Between a robot's base motor and its hollow reducer there is one gear pair, and this is the driven gear. It sits on the reducer's input tube, 100 mm across, against a 144 mm flange with six M8 threads on a 124 mm circle; that flange face is the datum. The motor's pinion has 22 teeth of module 3 and stands 150 mm from the tube's axis, with teeth from 2 mm below the datum to 24 mm above. A fixed hub hangs over the middle from 29 mm up, and screw heads must pass under it too. The gear carries 56 Nm steadily and 141 Nm at peak, at up to 1,020 rpm, reversing often, in grease. Make 120 a year.

A centre distance of 150 mm with 22 teeth of module 3 leaves 2 x 150 / 3 - 22 = 78 teeth, so the pitch circle is 234 mm. The rim is 22 mm wide and stays inside the pinion's 26 mm.

Peak torque puts 141 / 0.117 = 1.2 kN on the teeth, which is modest. But the drive reverses all day, so wear decides: 16MnCr5, turned from a ring, hobbed soft and carburised, with the bore ground afterwards. The mesh is given 0.24 mm of play, half from each gear, for distortion in the quench.

Six M8 screws hold the web, which is 13 mm thick. A recess 190 mm across and 9 mm deep takes their 8 mm heads, so nothing stands above the rim and 8 mm stay free between the heads and the hub. The recess also removes weight that the motor would have to accelerate, and still leaves 18 mm of rim under the teeth.

The model, in CadQuery:

```python
"""J1 wheel."""

import math
import cadquery as cq


def polar(radius, angle):
    return radius * math.cos(math.radians(angle)), radius * math.sin(math.radians(angle))


def circle(d, count, start=0.0):
    return [polar(d / 2, start + 360 * k / count) for k in range(count)]


EDGE = 0.5
J1_PLAY = 0.24
CLEAR = {3: 3.4, 4: 4.5, 5: 5.5, 6: 6.6, 8: 9, 10: 11, 12: 13.5, 16: 17.5, 20: 22}
MODULE, TEETH = 3, 78
WIDTH, WEB = 22, 13
OUTSIDE, BORE, RECESS = 240, 100, 190
WHEEL_BOLTS = circle(124, 6)


def half_tooth(module, teeth, radius, backlash):
    """Half the angle that an involute tooth of 20 degrees fills at a radius."""
    involute = lambda angle: math.tan(angle) - angle
    pressure, pitch = math.radians(20), module * teeth / 2
    return math.degrees(
        (math.pi * module / 2 - backlash) / (2 * pitch)
        + involute(pressure)
        - involute(math.acos(min(1, pitch * math.cos(pressure) / radius)))
    )


def tooth_gaps(module, teeth, width, thinning):
    """The gaps of a spur gear; a tooth stands on +x."""
    pitch = module * teeth / 2
    root, tip = pitch - 1.25 * module, pitch + 1.05 * module
    middle = 0.55 * root + 0.45 * tip
    flank = lambda r, side: polar(r, side * (180 / teeth - half_tooth(module, teeth, r, thinning)))
    gap = (
        cq.Workplane("XY")
        .moveTo(*flank(root, -1))
        .threePointArc(flank(middle, -1), flank(tip, -1))
        .lineTo(tip + module, 0)
        .lineTo(*flank(tip, 1))
        .threePointArc(flank(middle, 1), flank(root, 1))
        .close()
        .extrude(width)
        .val()
    )
    return (
        cq.Workplane("XY")
        .polarArray(0, 180 / teeth, 360, teeth)
        .eachpoint(lambda place: gap.moved(place))
    )


# Half the section, with each standing edge chamfered
blank = (
    cq.Workplane("XZ")
    .polyline([
        (OUTSIDE / 2 - EDGE, 0),
        (OUTSIDE / 2, EDGE),
        (OUTSIDE / 2, WIDTH - EDGE),
        (OUTSIDE / 2 - EDGE, WIDTH),
        (RECESS / 2 + EDGE, WIDTH),
        (RECESS / 2, WIDTH - EDGE),
        (RECESS / 2, WEB),
        (BORE / 2 + EDGE, WEB),
        (BORE / 2, WEB - EDGE),
        (BORE / 2, EDGE),
        (BORE / 2 + EDGE, 0),
    ])
    .close()
    .revolve(360, (0, 0, 0), (0, 1, 0))
)

bolt_holes = cq.Workplane("XY").pushPoints(WHEEL_BOLTS).circle(CLEAR[8] / 2).extrude(WEB)

# Half the play comes off each tooth
result = blank.cut(tooth_gaps(MODULE, TEETH, WIDTH, J1_PLAY / 2)).cut(bolt_holes)
```
